- The upright at each side of a hinged guard gate. One drawing must serve both sides. 120 a year.
- Heights are from the floor. Two cross rails, 40 deep and 60 high, are welded between the uprights at 200 and 730.
- A 5 mm clear pane, from 170 to 2,165, lies on the front face, with M5 screws at 300, 880, 1,460 and 2,040.
- On the left face: hinges with M5 screws 20 above and below 280, 800 and 1,940; or, on the other upright, a lock tongue with M5 screws at 1,051 and 1,089.
- The gate weighs 51 kg, with its middle 780 from the hinges.
- It should hide behind a 60 mm post.

The lower two hinges carry most of the gate: 500 N × 780 / 520 = 750 N each, one pulling and one pushing. They sit only 80 and 70 from the rails, so the upright bends with only about 60 N m. A 40 × 40 × 4 tube takes that at about 10 MPa and hides behind the post. The 4 mm wall also gives an M5 thread five turns, so every screw goes straight into the tube.

I saw it from S235 hollow section, from 170 to 2,080, which ends 40 above the top pane screw. The left face gets the holes for both hinges and tongue, so the same piece fits either side, and none of them falls under a rail. Holes are tapped in a jig after welding, when the frame has stopped moving, and the gate is then powder coated whole, with plugs in the threads, as the coat would keep the screws out.

The part in CadQuery (millimetres):

```python
"""Gate stile."""

import cadquery as cq

SIDES = (-1, 1)
PANEL_Z = (170, 2165)
PANEL_SCREW_Z = (300, 880, 1460, 2040)
HINGE_Z = (280, 800, 1940)
HINGE_SCREW_Z = 20
STILE = 40
STILE_WALL = 4
STILE_TOP = 2080
GATE_LOCK_Z = 1000
GATE_SLOT_Y = 70
TONGUE_SET = 4
TONGUE_SCREW = 15
SCREW_D = 5


def bar(w, h, radius, z0, z1):
    """An upright bar with rounded corners, from z0 to z1."""
    return (
        cq.Workplane("XY", origin=(0, 0, z0))
        .rect(w, h)
        .extrude(z1 - z0)
        .edges("|Z")
        .fillet(radius)
    )


def hollow_bar(w, h, wall, z0, z1):
    inside = bar(w - 2 * wall, h - 2 * wall, 0.5 * wall, z0, z1)
    return bar(w, h, 1.5 * wall, z0, z1).cut(inside)


HINGE_SCREWS = [z + side * HINGE_SCREW_Z for z in HINGE_Z for side in SIDES]
TONGUE_Z = GATE_LOCK_Z + GATE_SLOT_Y
TONGUE_SCREWS = [TONGUE_Z + side * (TONGUE_SCREW + TONGUE_SET) for side in SIDES]

panel_holes = (
    cq.Workplane("XZ", origin=(0, -STILE / 2, 0))
    .pushPoints([(0, z) for z in PANEL_SCREW_Z])
    .circle(SCREW_D / 2)
    .extrude(-STILE_WALL)
)
side_holes = (
    cq.Workplane("YZ", origin=(-STILE / 2, 0, 0))
    .pushPoints([(0, z) for z in HINGE_SCREWS + TONGUE_SCREWS])
    .circle(SCREW_D / 2)
    .extrude(STILE_WALL)
)

# one takes the hinges, the other the tongue
stile = (
    hollow_bar(STILE, STILE, STILE_WALL, PANEL_Z[0], STILE_TOP)
    .cut(panel_holes)
    .cut(side_holes)
)

result = stile
```
